A wheel is held on its axle by an M12 hexagon bolt, which must not work loose as the wheel changes direction. This part locks the bolt's head to the wheel.

- Bolt head: 18 mm across flats, 7.5 mm high, centred on the wheel's axis. It may stop at any angle when tight; turning it up to 30° further is acceptable.
- The wheel offers a round pocket, 52.4 mm across and 7.5 mm deep, with two M4 threads 40 mm apart in its floor.
- The M4 pan heads are 8 mm across and 3.1 mm high. They should not stand out from the wheel by more than a fraction of a millimetre.
- It must come off with a screwdriver.
- Twenty a year, used indoors.

The two M4 threads fix the cap's angle, so the opening has to suit the bolt. A single hexagon would fit only every 60 degrees. Two hexagons, turned 30 degrees to each other, make a twelve-point opening that fits every 30. The bolt is tightened until the next position lines up, which moves it 0.15 mm at most along its thread.

The opening is 18.2 mm across flats, so the cap pushes on by hand with little play. The disc is 52 mm across and 7.5 mm thick, filling the pocket level with the wheel's face. Counterbores 3 mm deep sink the screw heads to within 0.1 mm.

I print it in PETG, solid, because the points of the opening take the bolt's turning force. The counterbores face up, so nothing needs support.

CAD program (build123d, mm):

```python
"""Hub cap. Locks the head of the end bolt; twelve points let it fit at every 30 degrees of tightening"""

import math
from build123d import *

LEAD_IN = 0.5
PRINT_PLAY = 0.4
PUSH_PLAY = 0.2
CLEARANCE = {3: 3.4, 4: 4.5, 5: 5.5, 6: 6.6, 12: 13}
PAN_HEAD = {4: (8, 3.1), 5: (9.5, 3.7)}  # ISO 7045: head, height
HEXAGON = {6: (10, 5.2, 1.8), 12: (18, 10.8, 3.6)}  # ISO 7040: flats, height, collar
CAP_D = 52
CAP_T = 7.5
CAP_SCREW_R = 20
CAP_SCREW_SINK = 3
UP = (Align.CENTER, Align.CENTER, Align.MIN)
CUT = Mode.SUBTRACT


def rod(d, z0, z1, mode=Mode.ADD):
    """A cylinder from z0 to z1, at each of the current locations."""
    with Locations((0, 0, z0)):
        Cylinder(d / 2, z1 - z0, align=UP, mode=mode)


def polar(r, angles):
    return [(r * math.cos(math.radians(a)), r * math.sin(math.radians(a))) for a in angles]


CAP_SCREWS = polar(CAP_SCREW_R, (90, 270))

with BuildPart() as p:
    rod(CAP_D, 0, CAP_T)
    chamfer(p.edges().filter_by(GeomType.CIRCLE), LEAD_IN)
    with BuildSketch():
        for turn in (0, 30):
            RegularPolygon((HEXAGON[12][0] + PUSH_PLAY) / 2, 6, major_radius=False, rotation=turn)
    extrude(amount=CAP_T, mode=CUT)
    with Locations(*[(x, y, CAP_T) for x, y in CAP_SCREWS]):
        CounterBoreHole(CLEARANCE[4] / 2, (PAN_HEAD[4][0] + PRINT_PLAY) / 2, CAP_SCREW_SINK)

result = p.part
```
